- This part sits behind the oil window of a vacuum pump. It throws light back through the oil, so that the level can be read, and holds the glass's rubber bezel in place.
- Datum: window centre, on the case's inner seat.
- Case: bore of 33.4 mm; three pilot holes for 2.9 mm screws on a 21 mm radius, one straight above the centre.
- Bezel: 32.4 mm outside, 27 mm clear, pressed flush with the seat. The back of the glass lies 1.2 mm in front of the seat.
- Oil must rise and fall freely behind the glass. The fill line is 12 mm above centre, and an overfill must show too.
- Room: two screw heads stand 2.8 mm behind the seat, 22 mm to either side of the centre.
- Oil and mist up to 90 °C; 20,000 a year.

A bright disc of 5052-H32 aluminium, 1.2 mm thick, does both jobs: it reflects, and it clamps the bezel. It is blanked, dished and pierced in presses, which suits 20,000 a year.

At 50 mm across it covers the bore and leaves 2.4 mm of metal outside the screw holes. The rim stays flat, to press evenly on the bezel, and clears the screw heads behind it by 1.6 mm. The middle is dished 1 mm, so that the layer of oil behind the glass is 2.2 mm deep instead of 1.2.

Six 4.4 mm holes on a 20 mm circle let the oil in and out. The top one is lengthened to 14.4 mm above centre, past the window's upper edge at 13.5. As a round hole it would end at 12.2 mm and trap air above that, so oil over the fill line would not show.

The model, in CadQuery:

```python
"""Reflector. The origin is the window's centre on the back of the flat rim, 1.2 mm behind the case's seat; z points to the glass, y up."""

import math

import cadquery as cq

SIGHT_CLEAR = 27
REFLECTOR_DISH, REFLECTOR_CIRCLE, REFLECTOR_HOLE = 1, 20, 4.4
REFLECTOR_D, REFLECTOR_T, REFLECTOR_VENT = 50, 1.2, 14.4
REFLECTOR_SCREWS = [(21 * math.cos(math.radians(a)), 21 * math.sin(math.radians(a))) for a in (90, 210, 330)]


def dish(lift, reach):
    """All that lies above the reflector's back face, raised by lift."""
    rim, floor = SIGHT_CLEAR / 2 - 0.5, lift - REFLECTOR_DISH
    half = (
        cq.Sketch()
        .polygon([(0, floor), (rim - 2.5, floor), (rim, lift), (reach, lift), (reach, 10), (0, 10), (0, floor)])
        .vertices("not (<X or >X)")
        .fillet(2)
    )
    return cq.Workplane("XZ").placeSketch(half).revolve(360, (0, 0, 0), (0, 1, 0))


def notch(start, end, width, depth):
    """A slot along y, cut depth to each side of the XY plane."""
    return (
        cq.Workplane("XY")
        .center(0, (start + end) / 2)
        .slot2D(end - start + width, width, 90)
        .extrude(depth, both=True)
    )


holes = (
    cq.Workplane("XY")
    .polarArray(REFLECTOR_CIRCLE / 2, 30, 360, 6)
    .circle(REFLECTOR_HOLE / 2)
    .extrude(5, both=True)
)
screws = cq.Workplane("XY").pushPoints(REFLECTOR_SCREWS).circle(3.2 / 2).extrude(5, both=True)

reflector = (
    dish(0, REFLECTOR_D / 2)
    .cut(dish(REFLECTOR_T, REFLECTOR_D))
    .cut(holes)
    .cut(notch(REFLECTOR_CIRCLE / 2, REFLECTOR_VENT - REFLECTOR_HOLE / 2, REFLECTOR_HOLE, 5))  # lets the air out from behind the glass
    .cut(screws)
)

result = reflector
```
